- Insulates a motor's coil from the iron of one stator slot; a 400 V drive feeds the coil.
- Slot, with radii from the motor's axis: mouth 3 mm wide up to 26.8; then it opens to 7.9 mm at 28.2 and to 15.1 mm at its floor at 41.7. Corners are 0.6 mm at the top and 1 mm at the floor.
- Stack: 84 mm long. A 3 mm high insulator with the same slot shape lies on each end.
- The wire is wound in through the mouth by a needle 2 mm wide, so the mouth must stay open. A wedge later shuts it from inside.
- Creepage to the iron at least 3 mm; winding at 145 °C, trip at 155 °C; impregnated afterwards.
- 96,000 a year.

The slot must keep its copper, so the insulation has to be thin. Film of 0.25 mm takes 0.5 of the 7.9 mm at the slot's narrow end. PPSU softens only near 220 °C, well over the trip point, and it can be folded hot and keeps its shape. The blanks are cut on a steel-rule die, which is cheap and enough for film.

The liner follows the slot all round and ends at the two edges of the mouth. Its lips lie under the tooth shoes, where the wedge can press on them. Their ends are cut square to the film, so each stands 0.125 mm into the mouth; that leaves 2.75 mm, and the 2 mm needle still passes freely. It is 90 mm long: 3 mm stand out at each end, level with the insulators, and give the creepage there. The folds have inner radii 0.25 mm smaller than the slot's corners, so the film lies flat on the iron.

The model, in CadQuery:

```python
"""Slot liner. Folded film, whose lips lie under the tooth shoes."""

import math
import cadquery as cq

SHEET = 0.35
SHEETS = 240
STACK = SHEET * SHEETS
STATOR_BORE = 51.5
SLOTS = 12
TOOTH, SLOT_MOUTH, SLOT_NECK, SLOT_TOP, SLOT_FLOOR, SLOT_R, SHOE_R = 7, 3, 26.8, 28.2, 41.7, 1, 0.6
LINER_T, LINER_CUFF = 0.25, 3


def slope(degrees):
    return math.tan(math.radians(degrees))


def turned(x, y, degrees):
    c, s = math.cos(math.radians(degrees)), math.sin(math.radians(degrees))
    return x * c - y * s, x * s + y * c


def folds(path):
    """The angle through which a path turns at each of its corners, positive to the left."""
    legs = [cq.Vector(b[0] - a[0], b[1] - a[1], 0) for a, b in zip(path, path[1:])]
    return [math.degrees(math.atan2(a.cross(b).z, a.dot(b))) for a, b in zip(legs, legs[1:])]


def folded(path, t):
    """The section of a strip, t thick, that lies to the left of a path of (x, y, inner radius)."""
    near, far = [], []
    for k, (corner, fold) in enumerate(zip(path, [0, *folds(path), 0])):
        a, b = path[max(k - 1, 0)], path[max(k, 1)]
        dx, dy = turned(0, t / math.cos(math.radians(fold / 2)), math.degrees(math.atan2(b[1] - a[1], b[0] - a[0])) + fold / 2)
        near.append((corner[0], corner[1], *(r + t * (fold > 0) for r in corner[2:])))
        far.append((corner[0] + dx, corner[1] + dy, *(r + t * (fold < 0) for r in corner[2:])))
    return near + far[::-1]


def slot_half_width(x):
    """Between two teeth with parallel flanks, at x along the slot's middle."""
    half = 180 / SLOTS
    return x * slope(half) - TOOTH / 2 / math.cos(math.radians(half))


def slot_corners():
    side = [(STATOR_BORE / 2 - 1, SLOT_MOUTH / 2), (SLOT_NECK, SLOT_MOUTH / 2), (SLOT_TOP, slot_half_width(SLOT_TOP), SHOE_R), (SLOT_FLOOR, slot_half_width(SLOT_FLOOR), SLOT_R)]
    return [(c[0], -c[1], *c[2:]) for c in side] + side[::-1]


def liner_path():
    """Round the slot, from one edge of its mouth to the other."""
    return [(x, y, *(radius - LINER_T for radius in r)) for x, y, *r in slot_corners()[1:-1]]


corners = folded(liner_path(), LINER_T)

liner = (
    cq.Workplane("XY")
    .polyline([c[:2] for c in corners])
    .close()
    .extrude(STACK / 2 + LINER_CUFF, both=True)
)
for radius in sorted({c[2] for c in corners if len(c) > 2}):
    places = [c[:2] for c in corners if c[2:] == (radius,)]
    liner = (
        liner.edges("|Z")
        .filter(lambda e: any(math.dist(p, e.Center().toTuple()[:2]) < 1e-4 for p in places))
        .fillet(radius)
    )

result = liner
```
